A rolling test cart for a wafer-pod purge unit has a bolted frame. This rail runs along two opposite sides of the cart, once at floor level and once at deck level.

- The cart measures 630 mm along this rail, including a 2 mm cover on each rail end. The cover's peg is pressed into a 6.8 mm bore.
- At 295 mm either way from the rail's middle, 40 x 40 mm bars butt against its inner face and its top, underside or both.
- Bolts in those neighbours pull them tight: 6 mm shank, round head 16 mm across and 3 mm thick, gripping 4.5 mm behind the rail's face.
- At deck level, M5 screws hold a tray to the inner face, 180 mm either way from the middle. All places must be adjustable at assembly, without drilling.
- Castors stand 25 mm inside the rail's inner face; their wheels can trail 23 mm farther. Cart and pod weigh up to 63 kg, and two castors may carry it all.
- Cleanroom use.
- 1,200 a year.

Everything that meets this rail must be movable at assembly, so I use 40 x 40 slotted aluminium profile in 6063-T6, black anodised. It is only sawn. The length is 626 mm, which the two 2 mm covers bring to 630.

Each face has a slot with an 8.2 mm opening, for the 6 mm shanks, and lips 4.5 mm thick. Behind the lips it is 20.4 mm wide, so the 16 mm bolt heads slide in from the end. The rail needs no bores of its own, because the bolts sit in its neighbours. The 6.8 mm core takes the covers' pegs.

The lips carry the joint. One castor takes 63 x 9.81 / 2 = 309 N. Acting up to 48 mm from the joint, and levering over the flat edge 18 mm from the bolt, it pulls the bolt with 309 x 48 / 18 = 824 N. Half of that on each lip, 6.1 mm from its root, gives 412 x 6.1 / (16 x 4.5² / 6) = 47 MPa, besides the bolt's own tightening. That is low for this alloy.

The part in FreeCAD (millimetres):

```python
"""Side rail, along z from one end; its middle is at z = 313."""

import FreeCAD as App
import Part
from FreeCAD import Vector

PROFILE, PROFILE_R = 40, 2  # slot 8 profile
SLOT_W, SLOT_LIP, SLOT_DEEP = 8.2, 4.5, 12.2
SLOT_ROOM, SLOT_SHOULDER, SLOT_FLOOR = 20.4, 8, 12
CORE_D = 6.8
CART_D = 630
CAP_T = 2
HALF = PROFILE / 2
SLOT_SIDE = [(SLOT_W / 2, HALF), (SLOT_W / 2, HALF - SLOT_LIP), (SLOT_ROOM / 2, HALF - SLOT_LIP), (SLOT_ROOM / 2, HALF - SLOT_SHOULDER), (SLOT_FLOOR / 2, HALF - SLOT_DEEP)]
SIDE_RAIL_L = CART_D - 2 * CAP_T

length = SIDE_RAIL_L

bar = Part.makeBox(PROFILE, PROFILE, length, Vector(-HALF, -HALF, 0))
bar = bar.makeFillet(PROFILE_R, [e for e in bar.Edges if abs(e.Length - length) < 1e-6])

points = [Vector(x, y, 0) for x, y in SLOT_SIDE[::-1] + [(-x, y) for x, y in SLOT_SIDE]]
slot = Part.Face(Part.makePolygon(points + points[:1])).extrude(Vector(0, 0, length))
slots = [slot.rotated(Vector(0, 0, 0), Vector(0, 0, 1), 90 * i) for i in range(4)]
core = Part.makeCylinder(CORE_D / 2, length)
bar = bar.cut(slots + [core])

result = bar
Part.show(result)
```
